Each arm of a folding drone hinges on a fixed half at the body's corner. Design that half. z runs out along the arm from the corner block's face.

- Block: a 54 mm bore through two walls, z = 0 to -10 and -30 to -36. M5 screws enter level from both sides at z = -5. An upright 3 mm dowel at z = -33 sets the angle.
- Hinge: an 8 x 40 mm pin at z = 75, 17 mm off the axis. It leans 19° from upright, one way or the other by corner; one piece should fit all four. The arm's tongue is 22 mm wide over its bushes, and the arm's face meets this half at z = 107.
- Lock sleeve: M62 x 2 thread at z = 48 to 57, then a 59.1 mm bore. An O-ring 58 x 2.5 at z = 46 seals it. A spring pawl 16 mm wide, on two M3 screws at z = 7, reaches to z = 42.
- Leads and hose pass through a 28 mm liner.
- Lift: 430 N, 689 mm out from z = 0.
- Opened and locked daily, outdoors. 1,200 a year.

Nearly every interface is round about one axis, so I turn the fork from bar. Slot, pin hole and pawl pocket are milled afterwards. I choose 7075-T6 because the thread and the ears are worked every day.

The spigot is 53.96 mm, which leaves room for retaining compound in the 54 mm bore. It is hollowed to 48 mm and narrows to 44 mm in the band where the M5 and M3 screws need thread. The weakest section is just behind the block's first wall. With about 300 N m there, 300,000 x 27 / 155,600 = 52 MPa.

The slot is 22.2 mm wide, 0.2 mm over the tongue. The pin hole is 0.02 mm tight, so the pin stays put and the arm turns on its bushes. Beyond the pin, on the inside of the fold, the ears are cut back 3 mm so that the arm's face swings clear.

Screw holes and dowel notches are repeated at ±19° on both sides. Whichever way the hinge leans, one set lies level and one notch stands upright.

The part in build123d (millimetres):

```python
"""Hinge fork."""

import math
from build123d import *

SIDES = (1, -1)
PRESS = 0.02  # holes for pins are this much under size
RETAIN = 0.04  # play of a seat that is bonded with retaining compound
BLOCK_END = 447
BLOCK_FRONT, BLOCK_GAP, BLOCK_WEB = 10, 20, 6  # two walls carry the fork's spigot
SPIGOT_L = BLOCK_FRONT + BLOCK_GAP + BLOCK_WEB
WAY_D = 28
FORK_SCREW_R = BLOCK_END - BLOCK_FRONT / 2
DOWEL_D = 3
DOWEL_NOTCH = (DOWEL_D + 0.05, 5.5)  # in the end of the fork's spigot
FIT = 0.2  # tubes in their sockets
ROLL = 19  # the hinge pins lean, so front arms fold up and rear arms down
PIN_R = 522
PIN_OFF = 17
PIN_D = 8
SPIGOT_D, FORK_BORE, NECK_D = 54, 44, 57  # the spigot slides in cold, with retaining compound
FORK_HOLLOW, FORK_BAND = 48, (-11, 13)  # the bore is narrow in the band where the screws need their thread, and again in the last 4 mm before its floor
COLLAR_D, COLLAR_R = 62, 483  # under the sleeve
GRIP_RING_R = 493
GRIP_RING_BORE = 58
GRIP_GROOVE = 3.4
THREAD_R = 495
THREAD_L = 9
PAWL_W = 16
PAWL_PLAY = 0.1
PAWL_FLOOR, PAWL_POCKET, PAWL_R, PAWL_SCREWS = 26.5, (2, 42.5), 2, (7, 4)  # from the arm's axis and from the corner block
BARREL_D, FACE_R, SLOT_R, EAR_RELIEF, FORK_BORE_R, EAR_HOLLOW = 59, 554, 496, 3, 490, 24
TONGUE_W = 20
BUSH_T = 1
SLOT_W = TONGUE_W + 2 * BUSH_T + 0.2
SPOT_D, SPOT_Y = 10, 19.5
PASSAGE_D = WAY_D + FIT
X, Y, Z = Vector(1, 0, 0), Vector(0, 1, 0), Vector(0, 0, 1)
CUT = Mode.SUBTRACT


def sin(degrees):
    return math.sin(math.radians(degrees))


def cos(degrees):
    return math.cos(math.radians(degrees))


def closed(half):
    """A whole outline from its right half."""
    return half + [(-x, y) for x, y in half[::-1]]


def outline(points, radius=0, plane=Plane.XY, inset=0):
    """A polygon, moved in by inset; radius: one for all corners, or one a corner."""
    if sum(a[0] * b[1] - a[1] * b[0] for a, b in zip(points, points[1:] + points[:1])) < 0:
        points, radius = points[::-1], radius[::-1] if isinstance(radius, list) else radius
    corners, rounds = [Vector(p) for p in points], []
    for k, here in enumerate(corners):
        into, onward = (here - corners[k - 1]).normalized(), (corners[(k + 1) % len(corners)] - here).normalized()
        r = radius[k] if isinstance(radius, list) else radius
        rounds.append((here + Z.cross(into + onward) * (inset / (1 + into.dot(onward))), r and r - inset * math.copysign(1, into.cross(onward).Z)))
    with BuildSketch() as sketch:
        Polygon(*[p for p, _ in rounds], align=None)
        for p, r in rounds:
            if r > 0:
                fillet(sketch.vertices().sort_by_distance(p)[0], r)
    return sketch.sketch.moved(plane.location)


def half_section(points):
    """Radius and height of a round piece."""
    return outline(points, plane=Plane.XZ)


def rod(at, way, d, length, mode=Mode.ADD):
    add(Solid.make_cylinder(d / 2, length, Plane(at, z_dir=way)), mode=mode)


def bore(at, way, d, depth):
    rod(at, way, d, depth, CUT)


def slab(x, y, z, mode=Mode.ADD):
    """A box between two values on each axis."""
    add(Solid.make_box(abs(x[1] - x[0]), abs(y[1] - y[0]), abs(z[1] - z[0]), Plane((min(x), min(y), min(z)))), mode=mode)


def fork_profile():
    """Outside of the fork, from its spigot; z = 0 bears on the corner block."""
    collar, ring, thread, end = (r - BLOCK_END for r in (COLLAR_R, GRIP_RING_R, THREAD_R + THREAD_L, FACE_R))
    back, spigot, land = -SPIGOT_L, (SPIGOT_D - RETAIN) / 2, COLLAR_D / 2
    groove = [(land, ring - GRIP_GROOVE / 2), (GRIP_RING_BORE / 2, ring - GRIP_GROOVE / 2), (GRIP_RING_BORE / 2, ring + GRIP_GROOVE / 2), (land, ring + GRIP_GROOVE / 2)]
    return [(spigot - 0.8, back), (spigot, back + 0.8), (spigot, 0), (NECK_D / 2, 0), (NECK_D / 2, collar - 2), (land - 1, collar - 2), (land, collar - 1), *groove, (land, thread),
            (BARREL_D / 2, thread + 1.5), (BARREL_D / 2, end - 1), (BARREL_D / 2 - 1, end)]


def fork_bore():
    """From the spigot's end."""
    wide, r, (first, last), floor = FORK_HOLLOW / 2, FORK_BORE / 2, FORK_BAND, FORK_BORE_R - BLOCK_END
    return [(wide, -SPIGOT_L), (wide, first), (r, first + wide - r), (r, last), (wide, last), (wide, floor - 4), (r, floor - 4), (r, floor)]


def dowel_notches():
    """One stands upright on each of the four arms."""
    with BuildSketch(Plane.XY.offset(-SPIGOT_L)) as notches:
        for angle in LEVEL_ANGLES:
            with PolarLocations(FORK_HOLLOW / 2, 1, angle + 90):
                Rectangle(SPIGOT_D / 4, DOWEL_NOTCH[0])
    return notches.sketch


def pawl_plane(x):
    """Across the fork's +x side: its x runs along the arm."""
    return Plane((x, 0, 0), x_dir=Z, z_dir=X)


def pawl_pocket():
    return outline([(z, y) for y, z in closed([(PAWL_W / 2 + PAWL_PLAY, z) for z in PAWL_POCKET])], PAWL_R, pawl_plane(PAWL_FLOOR))


LEVEL_ANGLES = (ROLL, -ROLL, 180 + ROLL, 180 - ROLL)  # holes that lie level: one pair for a left arm, one for a right

profile, inside, pin = fork_profile(), fork_bore(), PIN_R - BLOCK_END
end, (r, floor) = profile[-1][1], inside[-1]
with BuildPart() as fork:
    revolve(half_section([*profile, (r, end), (r, end - EAR_HOLLOW), (0, end - EAR_HOLLOW), (0, floor), *inside[::-1]]), Axis.Z)
    extrude(dowel_notches(), DOWEL_NOTCH[1], mode=CUT)
    extrude(pawl_pocket(), COLLAR_D, mode=CUT)
    for s in SIDES:
        bore((PAWL_FLOOR, s * PAWL_SCREWS[1], PAWL_SCREWS[0]), -X, 3, PAWL_FLOOR)
    bore((0, 0, floor), Z, PASSAGE_D, SLOT_R - FORK_BORE_R + 0.5)
    slab((-COLLAR_D, COLLAR_D), (-SLOT_W / 2, SLOT_W / 2), (SLOT_R - BLOCK_END, end), CUT)
    slab((PIN_OFF, COLLAR_D), (-COLLAR_D, COLLAR_D), (end - EAR_RELIEF, end), CUT)
    bore((PIN_OFF, -COLLAR_D / 2, pin), Y, PIN_D - PRESS, COLLAR_D)
    bore((PIN_OFF, SPOT_Y, pin), Y, SPOT_D, COLLAR_D)
    for angle in LEVEL_ANGLES:
        bore((0, 0, FORK_SCREW_R - BLOCK_END), (cos(angle), sin(angle), 0), 5, SPIGOT_D)

result = fork.part
```
